- Two of these close face to face round a peristaltic rotor; the user must see the tube. One mould is available.
- Datum: rotor axis and joint face, z outward.
- Tube: 9.6 outside, 2.4 wall, both ends leaving at the top; it must not creep.
- Three rollers reach radius 23.1, to z 11.4, and should pinch the tube to about 80% of two walls. Rotor plates: 47 across, to z 15.
- Bearing cup: 31 across; its 34 mm rim seats at z 19.
- Mounting at (±32.5, 26), (±32.5, -16): supports meet the pump at z 29; 4.17 mm screws or pins pass through; the screw heads seat on a 10.3 mm circle and clamp with up to 480 N each.
- Stays shut by itself off the pump; opens by hand.
- Wiped with mild detergent. 4,000 a year.

Clear and tough points to polycarbonate, and 4,000 a year from one mould means that a single shape must serve front and rear. Each half therefore has a hook on one side and ledges on the other, and a peg opposite a socket.

The track is 54 mm across near the joint, 3.9 mm from the rollers, or 81% of two walls. It has 0.6° of draft and blends into two ports, which narrow to 8.4 mm and grip the tube.

The hook is 1.8 mm thick and bends 0.85 mm at most over 12.6 mm, a strain of 1.4%. A window through the flange lets the mould's steel form the back of its barb, so no slide is needed.

Bosses 29 mm high take the clamping. Under a screw head 480 N on 68 mm² is 7.1 MPa. The lower two are cored out where they merge with the drum, and ribs 2.2 mm thick tie all four to it.

CAD program (FreeCAD, mm):

```python
"""Head half. One moulding serves as front and rear half: the peg of each enters the socket of the other, and its hook snaps over the other's ledges."""

import FreeCAD as App
import Part
from FreeCAD import Vector
from math import acos, atan2, copysign, cos, degrees, hypot, radians, sin, sqrt, tan

HALF_L = 29
BOSS_X, BOSS_UP, BOSS_DOWN, BOSS_D, BOSS_HOLE = 32.5, 26, -16, 12, 5
BOSSES = [(-BOSS_X, BOSS_UP), (BOSS_X, BOSS_DOWN), (BOSS_X, BOSS_UP), (-BOSS_X, BOSS_DOWN)]
WALL, FLANGE_D, HUB_D, HUB_H, RIB_T, RIB_H = 3, 69, 39.5, 28.5, 2.2, 24.5
TRACK_D, TRACK_H, DRUM_D, DRUM_H, STEP_H = 54, 19, 62.5, 22, 1
PORT_X, PORT_TOP, PORT_D, PORT_MOUTH, LOBE_R, FLARE_R, FLARE_Y = 5.8, 42.5, 8.4, 10, 10.5, 19, 14
GRIP_Y, GRIP_T, BLEND_R, LEAD_IN = 36.4, 1.8, 8, 0.5  # a second wall that pinches the tube; the track's ends and mouth
PEG_AT, PEG_D = (23.5, 27.5), 3
HOOK_X, HOOK_Y, HOOK_W, HOOK_T, HOOK_L, BARB, LEDGE_H = 35.1, 5, 10, 1.8, 15.5, 1.45, 12  # the halves snap together
CUP_D = 31
O, X, Y, Z = Vector(0, 0, 0), Vector(1, 0, 0), Vector(0, 1, 0), Vector(0, 0, 1)


def drafted(d, z0, z1, draft, x=0, y=0):
    """Cone along z, d across at z0 and narrowing toward z1."""
    height = abs(z1 - z0)
    return Part.makeCone(d / 2, d / 2 - height * tan(radians(draft)), height, Vector(x, y, z0), Vector(0, 0, z1 - z0))


def block(width, depth, height, draft, at, turn=0):
    """Drafted block, centred on at, which narrows away from there; a negative height goes down."""
    w, d, h = width / 2, depth / 2, abs(height)
    inset = h * tan(radians(draft))
    shape = Part.makeWedge(-w, 0, -d, inset - d, inset - w, w, h, d, d - inset, w - inset)
    shape.rotate(O, X, 90 if height > 0 else -90)
    shape.rotate(O, Z, turn)
    shape.translate(at)
    return shape


def foot_bevel(x, z, side, across, up):
    """Cutter for the foot edge of a hanging block on one side in x: across the foot and up the drafted flank."""
    corner = Vector(x, HOOK_Y - HOOK_W, z)
    flank = Vector(side * sin(radians(0.6)), 0, cos(radians(0.6)))
    profile = Part.makePolygon([corner, corner - X * (side * across), corner + flank * up, corner])
    return Part.Face(profile).extrude(Vector(0, 2 * HOOK_W, 0))


def radius_arc(start, end, radius):
    """Short arc in XY that bulges to the left on the way to its end, or to the right if the radius is negative."""
    chord = end - start
    sagitta = abs(radius) - sqrt(radius**2 - (chord.Length / 2) ** 2)
    left = Vector(-chord.y, chord.x, 0).normalize()
    return Part.Arc(start, (start + end) * 0.5 + left * copysign(sagitta, radius), end).toShape()


def paired(shape):
    """Keeps what lies above the joint and right of the middle, and mirrors it to the left."""
    right = shape.common(Part.makeBox(100, 200, 100, Vector(0, -100, 0)))
    return right.fuse(right.mirror(O, X)).removeSplitter()


def trumpet(inset):
    """Leads the tube to the port on +x, inset from the head's outer face; whole, on both sides of the joint."""
    top, foot = Vector(LOBE_R - inset, PORT_TOP + 1, 0), Vector(FLARE_R - inset, FLARE_Y, 0)
    sides = Part.makePolygon([foot, Vector(0, FLARE_Y, 0), Vector(0, top.y, 0), top])
    profile = Part.Wire(sides.Edges + [radius_arc(top, foot, -75)])
    lobe = Part.Face(profile).revolve(O, Y, 360)
    lobe.rotate(O, Y, 90)
    beyond = Part.makeBox(60, 20, 60, Vector(-30, 0, -30))
    beyond.rotate(O, X, 1)
    beyond.translate(Vector(0, PORT_TOP - inset, 0))
    return lobe.cut(beyond).translated(Vector(PORT_X, 0, 0))


def head_hollow():
    """The track, blended into the trumpets, so that the rollers never press the tube over an edge."""
    r0, r1 = [TRACK_D / 2 + way * TRACK_H * tan(radians(0.6)) for way in (1, -1)]
    track = Part.makeCone(r0, r1, 2 * TRACK_H, Vector(0, 0, -TRACK_H))
    track.rotate(O, Z, 180)
    hollow = track.fuse(trumpet(WALL))
    seam = [e for e in hollow.Edges
            if isinstance(e.Curve, Part.BSplineCurve) and FLARE_Y < e.CenterOfMass.y < TRACK_D / 2]
    hollow = paired(hollow.makeFillet(BLEND_R, seam))
    return hollow.cut(block(TRACK_D, GRIP_T, LOBE_R, -1, Vector(0, GRIP_Y, 0)))


def hook_window():
    """The room in front of a hook, which the mould reaches through the flange to form the barb's back."""
    width, height = 1.5 * HOOK_T, WALL + LEDGE_H + 0.6
    window = block(width, HOOK_W + 0.4, -height, 0.6, Vector(HOOK_X - width / 2, HOOK_Y, WALL))
    return window.cut(foot_bevel(HOOK_X - height * tan(radians(0.6)), WALL - height, 1, 1.2, 1))


def head_body():
    """The outside of a head half."""
    rim = FLANGE_D / 2
    edge = Vector(rim * cos(radians(-50)), rim * sin(radians(-50)), 0)
    parts = []
    for d, height, corner in ((DRUM_D, DRUM_H, 1.5), (TRACK_D, DRUM_H + STEP_H, 0.6), (HUB_D, HUB_H, 1.5)):
        drum = drafted(d, 0, height, 1)
        parts.append(drum.makeFillet(corner, [e for e in drum.Edges if e.CenterOfMass.z > height - 0.01]))

    bottom, shoulder = Vector(0, -rim, 0), Vector(BOSS_X - 7, BOSS_UP + 5.5, 0)
    neck = Vector(PORT_X + LOBE_R - 1, PORT_TOP - 5, 0)
    web = Part.makePolygon([edge, Vector(rim, BOSS_DOWN - 3, 0), Vector(rim, BOSS_UP + 3, 0), shoulder])
    middle = Part.makePolygon([neck, Vector(0, PORT_TOP - 5, 0), bottom])
    outline = Part.Wire(
        [radius_arc(bottom, edge, -rim)] + web.Edges + [radius_arc(shoulder, neck, 10)] + middle.Edges
    )
    flange = Part.Face(outline).extrude(Vector(0, 0, WALL))
    parts.append(paired(flange.fuse(trumpet(0))))

    parts.append(Part.makeBox(2 * WALL, HOOK_W + 2 * WALL, WALL, Vector(rim - WALL, HOOK_Y - HOOK_W / 2 - WALL, 0)))
    for way in (-1, 1):  # the ledges for the other half's hook
        y = HOOK_Y + way * (HOOK_W - RIB_T - 1.5) / 2
        parts.append(block(2 * WALL, RIB_T, LEDGE_H, 0.6, Vector(WALL - rim, y, 0)))
    for x, y in BOSSES:
        parts.append(drafted(BOSS_D, 0, HALF_L, 0.75, x, y))
        parts.append(block(0.6 * hypot(x, y), RIB_T, RIB_H, 0.6, Vector(0.7 * x, 0.7 * y, 0), degrees(atan2(y, x))))
    return parts[0].multiFuse(parts[1:]).removeSplitter()


def port(x):
    """Pinches the tube so that it can't creep, and opens at the joint to take it in."""
    r, angle = PORT_D / 2, acos(PORT_D / PORT_MOUTH)
    touch_x, touch_z = r * cos(angle), r * sin(angle)
    left, right = Vector(x - touch_x, PORT_TOP, touch_z), Vector(x + touch_x, PORT_TOP, touch_z)
    mouth = Part.makePolygon(
        [left, Vector(x - PORT_MOUTH / 2, PORT_TOP, 0), Vector(x + PORT_MOUTH / 2, PORT_TOP, 0), right]
    )
    arc = Part.Arc(right, Vector(x, PORT_TOP, r), left).toShape()
    return Part.Face(Part.Wire(mouth.Edges + [arc])).extrude(Vector(0, -(PORT_TOP - GRIP_Y + GRIP_T), 0))


def boss_core(x, y):
    """Drafted slot that runs from a boss toward the middle of the head."""
    s, r = 1.3, (BOSS_HOLE + 0.6) / 2
    sections = []
    for r, z in ((r, 0), (r - TRACK_H * tan(radians(0.6)), TRACK_H)):
        a, b, c, d = Vector(-s, -r, z), Vector(s, -r, z), Vector(s, r, z), Vector(-s, r, z)
        sections.append(Part.Wire([
            Part.makeLine(a, b),
            Part.Arc(b, Vector(s + r, 0, z), c).toShape(),
            Part.makeLine(c, d),
            Part.Arc(d, Vector(-s - r, 0, z), a).toShape(),
        ]))
    core = Part.makeLoft(sections, True, True)
    core.rotate(O, Z, degrees(atan2(y, x)))
    core.translate(Vector(x, y, 0) * (1 - s / hypot(x, y)))
    return core


hook = block(BARB + HOOK_T, HOOK_W, -HOOK_L, 0.6, Vector(HOOK_X + (HOOK_T - BARB) / 2, HOOK_Y, 0))
hook = hook.cut(foot_bevel(HOOK_X - BARB + HOOK_L * tan(radians(0.6)), -HOOK_L, -1, 1.2, 2.5))

half = head_body().fuse(hook)
cuts = [
    head_hollow(),
    hook_window(),
    drafted(TRACK_D + 2 * LEAD_IN, 0, 2 * LEAD_IN, 45),
    drafted(CUP_D, TRACK_H, HUB_H, 0.6),
    port(-PORT_X),
    port(PORT_X),
]
cuts += [drafted(BOSS_HOLE, 0, HALF_L, 0.55, x, y) for x, y in BOSSES]
cuts += [boss_core(x, y) for x, y in BOSSES[1::2]]  # cores out the lower bosses where they merge with the drum
cuts.append(Part.makeCylinder((PEG_D + 0.1) / 2, WALL, Vector(-PEG_AT[0], PEG_AT[1], 0)))
for tool in cuts:
    half = half.cut(tool)
half = half.fuse(drafted(PEG_D, 0, -2.5, 3, *PEG_AT))

result = half.removeSplitter()
Part.show(result)
```
